Underside of a control cabinet that hangs on a machine's frame in a humid growth chamber, where watering splashes. The machine's own cables leave through it. U is from the cabinet's middle, W from its back.

- It is welded into a sheet steel shell, 1.5 thick, 500 wide outside and 195 deep.
- At the front it continues the shell's frame round a 450 square opening: a flange at W 195, then a lip to W 207 that presses into the door's gasket.
- M16 glands at U 8 and 38, W 120 and 150.
- M12 glands at U 8 and 38, W 38, 64 and 90; at U -200, -70 and -42, W 60; and at U 110, W 90.
- Mains inlet at U 225, W 120: a 22.5 hole with a 3.2 key notch, so that it can't turn.
- Earth studs are welded on inside at W 170, and the stud of a door stay underneath at U 0, W 178.
- The stay is a bar 20 wide that slides on that stud, 2 to 5 below the floor. Its free end points toward negative U. As the door opens, it swings toward the back wall, from 18° off the U axis to 48°. It reaches 258 past the stud with the door shut, and 248 at 30°.
- Ten a year.

It must weld to the shell and carry its gasket line on, so I use the same 1.5 mm sheet, in DC01, laser-cut and powder-coated after welding.

The floor is 497 wide, which just fits between the shell's sides. Two bends form the front. The first turns the flange up at W 195, and the second turns the lip forward to 207, level with the shell's lip. Flange and lip are narrower than the floor, so they meet those of the shell at the corners, where the slits are welded shut.

Fifteen holes are cut with the outline. The gland holes are 0.2 over the thread: four of 16.2 and ten of 12.2. Each gland is held by a nut inside, so thin sheet needs no threads. The inlet's hole has its notch cut in the same pass.

Every opening faces down, so falling water can't collect in one.

One hole departs from the brief. At U -200, W 60 an M12 gland is in the door stay's way: it stands 232 from the stay's stud, at 31°, where the bar still reaches 248, so the bar strikes it when the door is about 5° open. I put this hole at U -200, W 150 instead, where the bar clears the gland by 16. I ask the designer of the wiring to bring its cable out there, 90 further forward.

CAD program (build123d, mm):

```python
"""Cabinet floor: the same folded sheet as the cabinet's roof, with holes. X runs against the brief's U, Y is its W, and Z points up into the cabinet."""

from build123d import *

CELL = 40
BOX, BOX_DEPTH, BOX_SHEET, BOX_OPENING, BOX_LIP = 500, 195, 1.5, 450, 12
PANEL_HOLE = 22.5
NOTCH_WIDTH, NOTCH_REACH = 3.2, 24.1 - PANEL_HOLE / 2  # the key of IEC 60947-5-1
INLET = (225, 120)
GLANDS = {  # thread, U, W
    "bridge motor": (16, 8, 150), "bridge encoder": (16, 38, 150), "carriage motor": (16, 8, 120), "carriage encoder": (16, 38, 120),
    "front switch": (12, 8, 90), "rear switch": (12, 38, 90), "right switch": (12, 8, 64), "left switch": (12, 38, 64),
    "front slow-down": (12, 8, 38), "rear slow-down": (12, 38, 38), "entrance": (12, -200, 150),  # the entrance's is clear of the door stay, which sweeps past W 60
    "reflex": (12, -70, 60), "spectral": (12, -42, 60), "earth": (12, 110, 90),
}
Z = Vector(0, 0, 1)
SIGNS = (-1, 1)
UP = (Align.CENTER, Align.CENTER, Align.MIN)
DOWN = (Align.CENTER, Align.CENTER, Align.MAX)


def outline(corners):
    """A sketch through corners (x, y) or (x, y, radius)."""
    with BuildSketch() as sketch:
        Polygon(*[corner[:2] for corner in corners], align=None)
        for x, y, *radius in corners:
            if radius:
                fillet(sketch.vertices().sort_by_distance((x, y, 0))[0], radius[0])
    return sketch.sketch


def folded(path, thick, radius):
    """The section of a sheet whose right-hand face follows path through square bends."""
    points = [Vector(p) for p in path]
    ways = [(b - a).normalized() for a, b in zip(points, points[1:])]
    right, left = [path[0]], [tuple(points[0] + Z.cross(ways[0]) * thick)[:2]]
    for point, before, after in zip(points[1:], ways, ways[1:]):
        outside = before.cross(after).Z > 0
        inner = point + Z.cross(before + after) * thick
        right.append((point.X, point.Y, radius + thick * outside))
        left.append((inner.X, inner.Y, radius + thick * (not outside)))
    return outline([*right, path[-1], tuple(points[-1] + Z.cross(ways[-1]) * thick)[:2], *left[::-1]])


def drill(places, d, depth):
    with Locations(*places):
        Cylinder(d / 2, depth, align=DOWN, mode=Mode.SUBTRACT)


def top(points, z):
    return [Pos(x, y, z) for x, y in points]


HALF, OPEN, BEND = BOX / 2, BOX_OPENING / 2, 2 * BOX_SHEET  # BEND: the outside radius
SEAM = 0.2


def panel_hole():
    """22.5, with a notch toward +Y that keeps its fitting from turning."""
    with BuildSketch() as hole:
        Circle(PANEL_HOLE / 2)
        Rectangle(NOTCH_WIDTH, NOTCH_REACH, align=(Align.CENTER, Align.MIN))
    return hole.sketch


END_WIDTH, END_FLANGE, END_LIP = HALF - BOX_SHEET, OPEN + BEND - SEAM, OPEN - SEAM
END_OUTLINE = [(-END_WIDTH, BOX_DEPTH - BEND - 1), (-END_WIDTH, BOX_SHEET, BOX_SHEET), (END_WIDTH, BOX_SHEET, BOX_SHEET), (END_WIDTH, BOX_DEPTH - BEND - 1)]
END_PATH = [(BOX_SHEET, 0), (BOX_DEPTH, 0), (BOX_DEPTH, HALF - OPEN - BOX_SHEET), (BOX_DEPTH + BOX_LIP, HALF - OPEN - BOX_SHEET)]


def make_cabinet_roof():
    """Welded into the shell's end all round, and over the slits at the corners of flange and lip. Z = 0 is its outer face, and Y runs from the back wall to the door."""
    with BuildPart() as part:
        extrude(Plane.YZ * folded(END_PATH, BOX_SHEET, BOX_SHEET), END_FLANGE, both=True)
        with Locations(*[(k * (END_LIP + CELL / 2), BOX_DEPTH, HALF - OPEN - BEND) for k in SIGNS]):
            Box(CELL, 4 * BOX_LIP, CELL, align=UP, mode=Mode.SUBTRACT)
        extrude(outline(END_OUTLINE), BOX_SHEET, dir=Z)
    return part.part


FLOOR_HOLES = [((-u, w), size + 0.2) for size, u, w in GLANDS.values()]
INLET_HOLE = Pos(-INLET[0], INLET[1]) * Rot(0, 0, -90)

with BuildPart() as part:
    add(make_cabinet_roof())
    for point, d in FLOOR_HOLES:
        drill(top([point], BOX_SHEET), d, BOX_SHEET)
    extrude(INLET_HOLE * panel_hole(), BOX_SHEET, mode=Mode.SUBTRACT)

result = part.part
```
